- A strap that holds a pressure housing down in its cradle on a towed vehicle.
- Datum: the housing's axis. The housing is 170 mm across and made of stainless steel.
- Each end of the strap carries a sleeve, 14 mm across and 25 mm long, on its outer side. An M8 screw runs through each sleeve, along the strap.
- The inboard screw is vertical, 92.65 mm from the axis, and its sleeve ends 45 mm below the axis.
- The outboard screw is also 92.65 mm from the axis, but leans in by 17 degrees towards its foot. Tightening it draws the sleeve down onto a fixed spacer, whose top lies 35 mm down the screw from the point nearest the axis. With the sleeve seated there, the strap is loaded with 2.8 kN.
- The strap is passed over the housing's end by hand and slid along.
- Seawater to 300 m; 12 needed a year.

A strap has to be strong in tension and limp in bending, so that it beds on the housing all round. Strip of 316, 25 mm wide and 0.8 mm thick, has 20 mm² of section. The 2.8 kN gives 140 MPa, and it would yield at about 4.1 kN. At 0.5 mm thick it would already yield under the screw. Using the housing's own metal avoids a galvanic pair under the strap.

It follows the housing through 197 degrees, half a turn plus the 17 degrees of lean. The inboard leg runs straight for 45 mm and the outboard one for 35 mm, which gives each 25 mm sleeve a flat to be welded to. The radius is 84.85 mm, 0.15 less than the housing's, so the strap grips as soon as it is drawn.

The strip is cut and rolled, then passivated after welding. No tool is needed beyond the rolls. Left as cut, its edges would be sharp, and would cut the hands that pass it over the housing. All of them are broken by 0.2 mm before the strip is rolled, which takes less than 0.1 mm² of its section.

CAD program (FreeCAD, mm):

```python
"""Band."""

import math

import FreeCAD as App
import Part
from FreeCAD import Vector


def sin(a):
    return math.sin(math.radians(a))


def cos(a):
    return math.cos(math.radians(a))


def polar(r, a):
    return Vector(r * cos(a), 0, r * sin(a))


SHOULDER_Z = 185
HOUSING_Z = 230
HOUSING_D = 170
BAND_W, BAND_T, BAND_LEAN, BAND_LEG = 25, 0.8, 17, 35
BAND_EDGE_BREAK = 0.2  # on all cut edges, as the band is passed over the housing by hand
BAND_R = HOUSING_D / 2 - 0.15  # the screw seats on its spacer when the band is drawn 0.5 tight: 2.8 kN, of the 4.1 at which it yields


def outline(r):
    """One side of the bent sheet, at radius r: its end points and its edges, from the upright leg to the leaning one."""
    start = Vector(-r, 0, SHOULDER_Z - HOUSING_Z)
    bend = [polar(r, a) for a in (180, (180 - BAND_LEAN) / 2, -BAND_LEAN)]
    end = bend[2] + polar(BAND_LEG, -90 - BAND_LEAN)
    edges = [
        Part.LineSegment(start, bend[0]).toShape(),
        Part.Arc(*bend).toShape(),
        Part.LineSegment(bend[2], end).toShape(),
    ]
    return start, end, edges


under_start, under_end, under = outline(BAND_R)
over_start, over_end, over = outline(BAND_R + BAND_T)
section = Part.Wire([
    *under,
    Part.LineSegment(under_end, over_end).toShape(),
    *over[::-1],
    Part.LineSegment(over_start, under_start).toShape(),
])
section.translate(Vector(0, -BAND_W / 2, 0))
band = Part.Face(section).extrude(Vector(0, BAND_W, 0))

across = [e for e in band.Edges if e.BoundBox.YLength > BAND_W / 2]
ends = sorted(across, key=lambda e: e.CenterOfMass.z)[:4]  # the higher ones are only where the legs run into the bend
sides = [e for e in band.Edges if e.BoundBox.YLength < BAND_W / 2]
band = band.makeChamfer(BAND_EDGE_BREAK, [*ends, *sides])

result = band
Part.show(result)
```
